- Plain bearing at the hinge of a robot's boom, one on each side.
- Datum: outer face of the boom's hinge plate, which is 6 mm thick with a 16 mm reamed hole.
- A fixed steel pin, 11.95 mm, passes through.
- The pin's bracket has a cheek 2.0 mm outside the datum and another 20 mm inside it. The boom must be centred between the outer cheeks of both sides with little play.
- Motion: 45° swing at 3° a second.
- Load: about 700 N a side in work, 2.5 kN at the lift drives' peak.
- Rain and grit.
- Make 40 a year.

The hinge plate is only 6 mm thick, which is short for a bearing on a 12 mm pin. There is free room behind it, so the bush runs on 6 mm past the plate. With its flange it is 13.8 mm long. At the 2.5 kN peak the pressure is 2500 / (12 × 13.8) = 15 MPa, easy for phosphor bronze at this speed.

The 22 mm flange is 1.8 mm thick and fills the 2.0 mm gap to the outer cheek but for 0.2 mm. It centres the boom and keeps aluminium from rubbing on the bracket.

The body is 16.03 mm for a press fit in the 16 mm hole. The bore is reamed to 12 mm, which leaves a little for it to close when pressed in. It is turned complete from bar.

The part in CadQuery (millimetres):

```python
"""Shoulder bush. The flange bears on the ear at z = 0."""

import cadquery as cq

RAIL_OFFSET = 59
PIVOT_D = 12
BOOM_Y = 62
EAR_T = 6
BRACKET_GAP = 22

flange = RAIL_OFFSET + BRACKET_GAP / 2 - 0.2 - BOOM_Y - EAR_T

bush = (
    cq.Workplane("XY", origin=(0, 0, -12))
    .circle(16.03 / 2)
    .extrude(12)
    .faces(">Z")
    .workplane()
    .circle(22 / 2)
    .extrude(flange)
    .faces(">Z")
    .workplane()
    .hole(PIVOT_D)
    .faces("<Z or >Z")
    .edges()
    .chamfer(0.3)
)

result = bush
```
